We need a small sprung contact that rides on a moving piston. It closes a 9 V lamp circuit when it meets a fixed brass spindle, then gives way while the piston travels on.

Datum: the contact face, at rest. The piston carries an insulating bush with a 4.1 mm bore, from 30 to 41 mm behind the datum. Between the contact and the bush sits a coil spring, 6.5 mm outside and 5.5 inside, 27 mm long at rest and 7 mm when solid. The spindle's tip is a flat of 6.5 mm. The contact must be able to give way by 17 mm, and must not crush the spring.

Behind the bush a solder tag, 0.5 mm thick with a 4.2 mm hole, takes the wire. The rest position must be adjustable by a millimetre or two, because it sets the gauge's zero. Make 400 a year.

It has to conduct, slide and be adjusted, so I turn it in one piece from brass C360, 49 mm long.

The head is 8 mm across and 3 mm thick: wider than the spindle's flat, and a seat for the 27 mm spring. Behind it a 5 mm shank runs inside the spring up to 13 mm. There it steps down to 4 mm for the bush. After 17 mm of travel this step meets the bush, with 10 mm left for the spring, so the spring never goes solid.

The last 12 mm are threaded M4. One thin nut rests against the bush and sets the zero; a second locks it, with the solder tag between them. The thread begins 4 mm inside the bush, so the nut can move forward as well as back. Only the bush touches the piston's side, so the contact stays insulated.

CAD program (CadQuery, mm):

```python
"""Feeler. The insulated contact: it meets the spindle, and gives way after that. Its two nuts set the gauge's zero."""

import cadquery as cq

DIAL_PITCH = 0.75
DIAL_TURNS = 20
DIAL_TRAVEL = DIAL_TURNS * DIAL_PITCH
FEELER_TRAVEL = DIAL_TRAVEL + 2
STRIKER_Z = 125
BUSH_FLANGE = 2
FEELER_D = 4
FEELER_L = 49
FEELER_HEAD = 3
FEELER_Z = 93
FEELER_STOP = STRIKER_Z - BUSH_FLANGE - FEELER_Z - FEELER_TRAVEL
FEELER_OUT = [(3.5, 0), (4, 0.5), (4, FEELER_HEAD), (2.5, FEELER_HEAD), (2.5, FEELER_STOP), (FEELER_D / 2, FEELER_STOP), (FEELER_D / 2, FEELER_L - 0.5), (1.5, FEELER_L)]

result = (
    cq.Workplane("XZ")
    .polyline([(0, 0), *FEELER_OUT, (0, FEELER_L)])
    .close()
    .revolve(360, (0, 0, 0), (0, 1, 0))
)
```
